A door lock's spindle also turns a locking tongue, which swings a quarter turn behind the cabinet's frame and pulls the door against its seal.

Measure from the spindle's axis. The spindle ends in an 8 mm square, 2.7 mm long, with a shoulder in front and an M5 screw with a 15 mm washer behind. The frame's edge is 25 mm away, to the left on some cabinets and to the right on others; the same part must serve both. The gearbox, 54 mm long and 29 wide, comes within 2.7 mm of the shoulder's plane.

The tongue must draw the door in by at least 1.5 mm against 50 N. We need 100,000 a year, for damp rooms.

A flat plate does this job, so it is stamped from 3 mm mild steel and zinc plated. At 3 mm it stands 0.3 mm proud of the square, and the screw clamps it against the shoulder.

It reaches 35 mm, which puts 10 mm behind the frame. It is 17 mm wide. Beside the 8.1 mm square hole, 8.9 mm of width remains, and 50 N at the tip bends it there with 50 x 35 / 13.4 = 131 MPa, well under yield.

To draw the door in, the two tip corners are pressed back at 20°, about 2 mm at their lowest. They bend away from the gearbox, since the frame lies on that side of the tongue and the leading corner must slip in behind it. Both corners are alike, so the tongue can swing in from either side. The bends start 2 mm from the centre line and run out toward the sides, leaving a flat middle to rest on the frame.

CAD program (OpenSCAD, mm):

```openscad
// Cam.

$fn = 96;

CAM_SQUARE = 8;
SQUARE_PLAY = 0.1;
CAM_REACH = 35;
CAM_W = 17;
CAM_T = 3;
// the tip's corners are bent back to draw the door in
CAM_NOSE = 2;
CAM_SWEEP = 17;
CAM_RAMP = 20;
BEND_R = 3;

TIP_R = 3;
HEAD_R = 7;
HOLE_R = 0.8;

// One side of the former: flat on top, then rounded over into the ramp.
module ramp_side(z) {
    r = BEND_R + z;
    bend = [
        for (a = [90 : -1 : 90 - CAM_RAMP])
            [r * cos(a) - BEND_R * tan(CAM_RAMP / 2), r * sin(a) - BEND_R]
    ];
    ramp_end = bend[len(bend) - 1] + CAM_W * [cos(CAM_RAMP), -sin(CAM_RAMP)];

    translate([-CAM_REACH, CAM_NOSE, 0])
        rotate([0, 0, CAM_SWEEP])
            rotate([90, 0, 90])
                linear_extrude(height = 3 * CAM_REACH, center = true)
                    polygon(concat(
                        [[-CAM_REACH, z]],
                        bend,
                        [ramp_end, [ramp_end[0], -CAM_W], [-CAM_REACH, -CAM_W]]
                    ));
}

// All that lies under the cam's back (z = 0) or its face (z = CAM_T).
module cam_former(z) {
    intersection() {
        ramp_side(z);
        mirror([0, 1, 0]) ramp_side(z);
    }
}

module cam_hole() {
    offset(r = HOLE_R)
        square(CAM_SQUARE + SQUARE_PLAY - 2 * HOLE_R, center = true);
}

module cam_outline() {
    hull()
        for (s = [-1, 1]) {
            translate([TIP_R - CAM_REACH, s * (CAM_W / 2 - TIP_R)])
                circle(r = TIP_R);
            translate([CAM_W / 2 - HEAD_R, s * (CAM_W / 2 - HEAD_R)])
                circle(r = HEAD_R);
        }
}

module cam() {
    difference() {
        intersection() {
            linear_extrude(height = 4 * CAM_T, center = true)
                difference() {
                    cam_outline();
                    cam_hole();
                }
            cam_former(CAM_T);
        }
        cam_former(0);
    }
}

cam();
```
